Please design the outer closure of the drone's card port. It is opened by hand after a dive and must hold back 15 bar of seawater during one.

Heights count up from the flange face of the neck that it closes. An O-ring 23.5 x 2 sits in a groove from 0.6 to 3.25 mm, whose floor is 23.8 mm across; the lands beside it are 26.9 mm. From 4.25 to 5.75 mm the neck is relieved to 24.6 mm. An M26 x 1 male thread runs from 5.75 to 9.8 mm. A soft stopper, 24 mm wide, reaches up to 11.8 mm. The flange is 29.8 mm across, with two flats at 27 mm. Toward the nose, from 16 mm off the axis, the hull rises 0.5 mm above the flange face. Yearly need: 1,500.

A hand-tight closure at 15 bar wants a radial seal, whose squeeze doesn't depend on how hard the user turns. The bore over the O-ring is 27 mm, which leaves 1.6 mm for the 2 mm cord: 20% squeeze. A cone at the mouth, 28 mm wide, leads the ring in. The thread begins 5.15 mm up and so never touches the ring.

The cap is turned from 6061-T6 and hard anodised against seawater. Its roof is 1.7 mm thick over a 26.6 mm opening. Taken as freely supported it sees 1.24 × 1.5 × (13.3 / 1.7)² = 114 MPa, under half the yield. The roof's inside is 12 mm up and clears the stopper by 0.2 mm.

The outside is 31.8 mm, as wide as the hull's step at 16 mm allows, for the best hold by wet fingers. The rim lands on the flange and stops the thread.

The model, in CadQuery:

```python
"""Card cap. z counts up from 2 mm under the neck's flange face, so the rim lands at z = 2."""

import cadquery as cq

CARD_FLANGE = 2
CARD_BORE_R = 13.5
CARD_CAP_FLOOR = 14
CARD_RELIEF = (6.25, 7.75)
CARD_CAP = [(CARD_BORE_R + 0.5, CARD_FLANGE), (15.6, CARD_FLANGE), (15.9, CARD_FLANGE + 0.3), (15.9, 15.1), (15.3, 15.7), (0, 15.7), (0, CARD_CAP_FLOOR), (13.3, CARD_CAP_FLOOR), (13.3, 12), (13, 12),
            (13, CARD_RELIEF[0] + 0.9), (CARD_BORE_R, CARD_RELIEF[0] + 0.4), (CARD_BORE_R, CARD_FLANGE + 0.9)]

cap = cq.Workplane("XZ").polyline(CARD_CAP).close().revolve(360, (0, 0, 0), (0, 1, 0))

result = cap
```
